- Housing of a mower's 300 W blade motor, 3,000 rpm; two a machine, 8,000 a year.
- Heights are above the blade's underside.
- From below: shaft seal 30 × 7 at 26; bearing 6004 (42 × 12) at 34, free to slide; stator 70 mm round, bonded from 52 to 70, its windings 54 to 66 mm across and down to 47; pressed-in cap, 72 mm round and 16 long, from 82.
- The air gap between rotor and stator is 0.6 mm.
- It hangs from a carrier plate at 152 by four M5 screws on a 96 mm circle, sealed with an 80 × 2 O-ring.
- It moves up and down through an 85 mm hole. At the lowest cut, the plate around that hole reaches up to 140.
- The blade hub turns below it: the hub's floor is at 22, and its rim, 81 mm inside, reaches up round the cup's foot to 32.
- Wet clippings outside, motor heat inside, blade strikes.

Seal, bearing, stator and cap must share one axis, or the 0.6 mm air gap closes on one side. So the cup is a single piece, and all its bores are turned in one chucking together with the flange face. At 8,000 a year a die casting in A380 pays, and aluminium carries the stator's heat out through the wall.

The bores grow from 30 mm at the seal to 72 mm at the cap, so everything but the seal goes in from the top. The seal is pressed in from below. Its rubber is up to 0.3 mm larger than the bore, and a sharp edge there could cut it, so a lead-in chamfer, 1 mm deep at 20 degrees, opens the bore to 30.7 mm. The other 6 mm of the seal's width sit in the full bore. The stator sits on a shoulder at 52, and the cap on one at 82. Below the stator a ring-shaped pocket takes the windings, and leaves a 4 mm wall round the bearing.

Outside, the cup widens from 78 to 81 mm, which draws from the die and keeps about 2 mm of play in the 85 mm hole. The foot, 78 mm across, runs 1.4 mm clear inside the blade hub's rim. The flange, 110 mm across and 6 mm thick, starts at 146, so 6 mm is left above the plate at the lowest cut. A groove in its face, 1.5 mm deep, squeezes the 2 mm O-ring by a quarter.

The model, in CadQuery:

```python
"""Motor cup."""

import math
import cadquery as cq

CUP_Z, CUP_TOP, STATOR_Z, CAP_Z = 26, 152, 52, 82  # above the blade's underside
RING_GROOVE = (39.8, 42.6, 1.5)
SEAL_LEAD = (1, 20)  # the chamfer that leads the seal in from below: depth, degrees from the axis
CUP_SCREWS = [(48 * math.cos(a), 48 * math.sin(a)) for a in map(math.radians, (0, 90, 180, 270))]

CUP_BORE = [(30, CUP_Z + 8), (42.02, CUP_Z + 20), (68, STATOR_Z), (70.05, CAP_Z), (72, CAP_Z + 17)]  # seal, bearing, windings, stator, cap: diameter and top


def cup_section():
    """The half section of the motor cup, as (radius, z)."""
    seal, seat, room, stator, cap = [(d / 2, z) for d, z in CUP_BORE]
    inner, outer, groove = RING_GROOVE
    deep, angle = SEAL_LEAD
    channel = [(outer, CUP_TOP), (outer, CUP_TOP - groove), (inner, CUP_TOP - groove), (inner, CUP_TOP)]
    return [
        (seal[0] + deep * math.tan(math.radians(angle)), CUP_Z),
        (39, CUP_Z),
        (40.6, CUP_TOP - 6),
        (55, CUP_TOP - 6),
        (55, CUP_TOP),
        *channel,
        (37.4, CUP_TOP),
        (36.6, cap[1] + 2),
        cap,
        (cap[0], CAP_Z),
        stator,
        (stator[0], STATOR_Z),
        room,
        (33.6, CUP_Z + 5),
        (25.4, CUP_Z + 5),
        (25, seat[1]),
        seat,
        (seat[0], seal[1]),
        seal,
        (seal[0], CUP_Z + deep),
    ]


def has_radius(*radii):
    return lambda edge: any(abs(edge.radius() - r) < 1e-3 for r in radii)


def make_motor_cup():
    cup = (
        cq.Workplane("XZ")
        .polyline(cup_section())
        .close()
        .revolve(360, (0, 0, 0), (0, 1, 0))
    )
    cup = cup.edges("%CIRCLE").filter(has_radius(39)).fillet(2)
    cup = cup.edges("%CIRCLE").filter(has_radius(40.6, 33.6, 25.4)).fillet(1.5)
    screws = (
        cq.Workplane("XY", origin=(0, 0, CUP_TOP - 7))
        .pushPoints(CUP_SCREWS)
        .circle(5 / 2)
        .extrude(7)
    )
    return cup.cut(screws)


result = make_motor_cup()
```
